Design the fixed post that ends the travel of a machine slide in both directions. It stands on a 20 mm aluminium plate with a 6 mm dowel hole and, 12 mm to either side of it along the stroke, an M6 thread, all right through. It carries two polyurethane buffers, 25 mm across and 20 high, on M6 studs 10 long. Their axis is 46 mm above the plate, and their faces must lie 55 mm either side of the dowel. A hit gives up to 3 kN. Each machine has two places for it, so 60 a year, in coolant mist. At one the post stands in a gap 36 mm wide, and the slide passes 67 mm above the plate; at the other a rail block stands 17 mm to one side of the dowel's axis.

With 20 mm buffers and faces 55 mm from the dowel, the post is 70 mm long. I saw it from bright S235 flat, 30 mm wide, which leaves 3 mm each side in the gap and 2 mm beside the rail block, and 60 high, 7 mm below the slide.

The blow goes into the dowel: 3 kN over 28 mm² is 106 MPa in shear. The screws only stop the post from tipping. 3 kN at 46 mm is 138 N m about the post's heel; the further M6 takes about 2.4 kN of it, or 118 MPa.

Both screws sit in counterbores 25 mm deep, so M6 x 50 screws reach 15 mm into the plate. The buffers' holes are drilled 15 mm deep from the ends and stop 2.5 mm short of those counterbores, which leaves 12 mm of thread for a 10 mm stud. Sawing, drilling, tapping and a jig are enough, with a reamer for the dowel's hole, which is 5.97 mm for a press fit; no face needs milling.

The part in OpenSCAD (millimetres):

```openscad
// Stop post.

$fn = 96;
eps = 0.01;

// M6
PITCH = 1;
TAP_DRILL = 5;
CLEARANCE = 6.6;
COUNTERBORE = 11;

DOWEL_IN = 10;
DOWEL_PRESS = 5.97;
SMALL_BUFFER = [25, 20, 6];
BUFFER_STUD = 10;
STOP_W = 30;
POST_L = 70;
POST_H = 60;
POST_BUFFER_Z = 46;
STOP_SCREW_Y = 12;

// Hole down from a face at z = 0.
module drill(d, depth) {
    translate([0, 0, -depth])
        cylinder(d = d, h = depth + eps);
}

module clear(depth, sink) {
    drill(CLEARANCE, depth + eps);
    drill(COUNTERBORE, sink);
}

// Blind threads, drilled three pitches deeper.
module tap(m, depth) {
    drill(TAP_DRILL, depth + 3 * PITCH);
    drill(m, depth);
}

module dowel_seat() {
    drill(DOWEL_PRESS, DOWEL_IN + 2);
}

module post() {
    difference() {
        translate([-STOP_W / 2, -POST_L / 2, 0])
            cube([STOP_W, POST_L, POST_H]);

        for (side = [-1, 1])
            translate([0, side * STOP_SCREW_Y, POST_H])
                clear(POST_H, sink = 25);

        rotate([180, 0, 0])
            dowel_seat();

        for (side = [-1, 1])
            translate([0, side * POST_L / 2, POST_BUFFER_Z])
                rotate([-side * 90, 0, 0])
                    tap(SMALL_BUFFER[2], BUFFER_STUD + 2);
    }
}

post();
```
